This frame carries the robot's face mechanism and skull on its neck. One a year; the head weighs under 3 kg.

Datum: centre of the neck actuator's top face; x left, y back, z up. Four neck screws: x ±23, y ±14.

Servo shafts facing forward at y -55, as (x, z): upper lip (-15, 32), mouth corners (±45, 26), brows (±52, 110). Facing sideways: lids (±45, -34, 91), eye tilt (9, -69, 86), jaw (56, -18, 20). Cases are 20 x 8.6, the jaw's 36 x 15; ears seat 5.2 behind the shaft face. The jaw's far end turns on a 4 mm pin, same axis, near x -64.

Skull screws: x ±30, z 125, at y -50 and 62. Servo board, 44 x 36: centre y 22, z 127; two screws at x ±18, y 35. The teeth's 3.75 mm stalk enters the front at z 15. The lead of the lower lip's servo, which rides on the jaw, comes up through the base at x -34, y -36.

Nine servos, a board and a skull on separate brackets would each need aligning. Printed in one piece of PA12, the frame sets all their positions at once.

Five servos face forward, so an upright wall 5.5 mm thick, with its front at y = -50, takes them all in cut-outs. The lids, eye tilt and jaw get lugs of the same thickness at right angles. Opposite the jaw servo another lug with a 12 mm boss holds the jaw's pin.

The cut-outs end 3.2 mm behind the servos' cases. With 8 mm there, the left mouth corner's would run back to y = -29.2 and notch the jaw servo's lug, which begins at y = -33. That would open the side of the jaw servo's front screw hole over 4.2 of its 5.5 mm. With 3.2 mm the cut-out ends at y = -34, 1 mm clear of the lug.

The base is 7 mm thick, with bosses that give the neck's screws 10 mm of depth. From the wall's top two 9 mm posts run back to y = 62 for the rear skull screws. Struts of 7 mm prop them from the base, and a 3 mm shelf between them carries the servo board.

Tapping screws cut their own threads in plain holes, so no inserts are needed. Two 14 mm holes in the wall pass the leads.

The model, in CadQuery:

```python
"""Head frame, drawn where it stands in the robot: z counts from the floor, and the brief's datum is at z = HEAD_Z = 1431."""

import math
import cadquery as cq

WALL_BACK = 9
TOP_Z = 1272
NECK_Z = TOP_Z + WALL_BACK
NECK_BASE_H = 20
ACTUATOR = (14, 45, 17, 22)
ACTUATOR_FOOT = (28, 4, 23, 14)
NOD_Z = NECK_Z + NECK_BASE_H + ACTUATOR[1]
TILT_Z = NOD_Z + 40
HEAD_Z = TILT_Z + ACTUATOR[1]
MOUTH_Z = 1445
EYE_Y = -69
EYE_Z = 1517
BROW_X = 52
BROW_Z = 1541
BULKHEAD_Y, BULKHEAD_T = -50, 5.5
LIPS = {"upper lip": (-15, 1463), "corner": (45, 1457)}  # shaft
JAW_AT, JAW_POST, LID_AT = (56, -18, 1451), 46, (45, -34, 1522)  # the post stands back, so that the jaw can slide onto its shaft
JAW_ROOT = (61, 67)
JAW_PIN = 4
POST_AT = (30, 1556)
POST_END = 62

# Bought servos about their shafts, which leave the case at z = 0
SERVO_EAR = 5.2  # from the case's top to its seat
MICRO = dict(before=5, behind=15, half=4.3, tall=18, ear_t=1.2, holes=(-7.3, 17.3), screw=(2.2, 6.5, 1.7))  # screw: diameter, length, the hole for it in nylon
MINI = dict(before=8, behind=28, half=7.5, tall=29, ear_t=2, holes=(-11.5, 31.5), screw=(2.9, 9.5, 2.3))

SERVO_Y = BULKHEAD_Y - SERVO_EAR
EYE_TILT = cq.Plane((9, EYE_Y, EYE_Z), (0, 0, 1), (1, 0, 0))
JAW = cq.Plane(JAW_AT, (0, 1, 0), (1, 0, 0))


def lip_servo(which, s=1):
    x, z = LIPS[which]
    return cq.Plane((s * x, SERVO_Y, z), (0, 0, 1), (0, -1, 0))


def brow_servo(s):
    return cq.Plane((s * BROW_X, SERVO_Y, BROW_Z), (-s, 0, 0), (0, -1, 0))


def lid_servo(s):
    return cq.Plane((s * LID_AT[0], *LID_AT[1:]), (0, 1, 0), (s, 0, 0))


def block(at, x0, x1, y0, y1, z0, z1):
    """A box between the given limits in the plane's own coordinates."""
    return (
        cq.Workplane(at)
        .workplane(offset=z0)
        .center((x0 + x1) / 2, (y0 + y1) / 2)
        .rect(x1 - x0, y1 - y0)
        .extrude(z1 - z0)
    )


def servo_lug(at, *box):
    return block(at, *box, -SERVO_EAR - BULKHEAD_T, -SERVO_EAR)


def servo_seat(at, kind=MICRO):
    case = block(
        at,
        -kind["before"] - 0.2, kind["behind"] + 0.2,
        -kind["half"] - 0.2, kind["half"] + 0.2,
        -kind["tall"] - 3.2, 0,  # the left mouth corner's stops short of the jaw servo's lug
    )
    screws = (
        cq.Workplane(at)
        .workplane(offset=kind["ear_t"] - SERVO_EAR)
        .pushPoints([(x, 0) for x in kind["holes"]])
        .circle(kind["screw"][2] / 2)
        .extrude(-kind["screw"][1] - 1.5)
    )
    return case.union(screws)


def pins(plane, origin, points, d, length):
    """Cylinders from the points of a plane, along its normal."""
    return cq.Workplane(plane, origin=origin).pushPoints(points).circle(d / 2).extrude(length)


FRAME_SERVOS = [lip_servo("upper lip"), lip_servo("corner"), lip_servo("corner", -1), brow_servo(1), brow_servo(-1), lid_servo(1), lid_servo(-1), EYE_TILT]

back, (post_x, post_z) = BULKHEAD_Y + BULKHEAD_T, POST_AT
front = (0, BULKHEAD_Y, 0)
posts = [(post_x, post_z), (-post_x, post_z)]

edge = [(52, HEAD_Z), (53, 1482), (42, 1496), (42, 1533), (64, 1533), (64, 1548), (37, 1563)]
part = (
    cq.Workplane("XZ", origin=(0, back, 0))
    .polyline(edge + [(-x, z) for x, z in edge[::-1]])
    .close()
    .extrude(BULKHEAD_T)
)
base = block(cq.Plane.XY(), -JAW_POST, JAW_AT[0] - SERVO_EAR, BULKHEAD_Y + 1, 26, HEAD_Z, HEAD_Z + 7)
part = part.union(base.edges("|Z").fillet(3))

part = part.union(pins("XZ", front, posts, 9, BULKHEAD_Y - POST_END))
for s in (1, -1):
    a, b = cq.Vector(s * post_x, 20, HEAD_Z + 3), cq.Vector(s * post_x, 50, post_z)
    bar = cq.Workplane(cq.Plane(a, (1, 0, 0), b - a)).circle(7 / 2).extrude((b - a).Length)
    part = part.union(bar)
    part = part.union(servo_lug(lid_servo(s), BULKHEAD_Y - LID_AT[1], 22, -8, 8))

part = part.union(block(cq.Plane.XY(), -post_x, post_x, -4, 48, post_z - 1, post_z + 2))
part = part.union(servo_lug(EYE_TILT, -11, 22, EYE_Y - back, 7))
part = part.union(servo_lug(JAW, -15, 36, HEAD_Z + 1 - JAW_AT[2], 11))
part = part.cut(servo_seat(JAW, MINI))

# the far side's lug, with a boss for the jaw's pin
lug_r, foot_x, foot_y = 7, 10, HEAD_Z + 1 - JAW_AT[2]
way = math.atan2(foot_y, foot_x) + math.acos(lug_r / math.hypot(foot_x, foot_y))
touch_x, touch_y = lug_r * math.cos(way), lug_r * math.sin(way)
far_lug = (
    cq.Workplane("YZ", origin=(-JAW_POST, *JAW_AT[1:]))
    .moveTo(-foot_x, foot_y)
    .lineTo(foot_x, foot_y)
    .lineTo(touch_x, touch_y)
    .threePointArc((0, lug_r), (-touch_x, touch_y))
    .close()
    .extrude(BULKHEAD_T)
)
part = part.union(far_lug)
part = part.union(pins("YZ", (1 - JAW_AT[0], *JAW_AT[1:]), [(0, 0)], 12, JAW_AT[0] - JAW_POST))
part = part.cut(pins("YZ", (-JAW_ROOT[1], *JAW_AT[1:]), [(0, 0)], JAW_PIN, 23))
part = part.cut(pins("XY", (0, 0, HEAD_Z + 7), [(-34, -36)], 8, -7))  # the lower lip's lead

for at in FRAME_SERVOS:
    part = part.cut(servo_seat(at))

# skull screws, in both ends of the posts
part = part.cut(pins("XZ", front, posts, 2.3, -8))
part = part.cut(pins("XZ", (0, POST_END, 0), posts, 2.3, 8))

actuator_screws = [(s * ACTUATOR_FOOT[2], t * ACTUATOR_FOOT[3]) for s in (1, -1) for t in (1, -1)]
servo_board_holes = [(s * 18, 22 + 13) for s in (1, -1)]
for z, holes, d, length in ((HEAD_Z, actuator_screws, 2.3, 10), (post_z + 2, servo_board_holes, 1.7, -6)):
    part = part.union(pins("XY", (0, 0, z), holes, 3 * d, length))
    part = part.cut(pins("XY", (0, 0, z), holes, d, length))

part = part.cut(pins("XZ", front, [(0, MOUTH_Z + 1)], 4, -BULKHEAD_T))  # the teeth's stalk
part = part.cut(pins("XZ", front, [(20, 1496), (-20, 1496)], 14, -BULKHEAD_T))  # cable ways

result = part
```
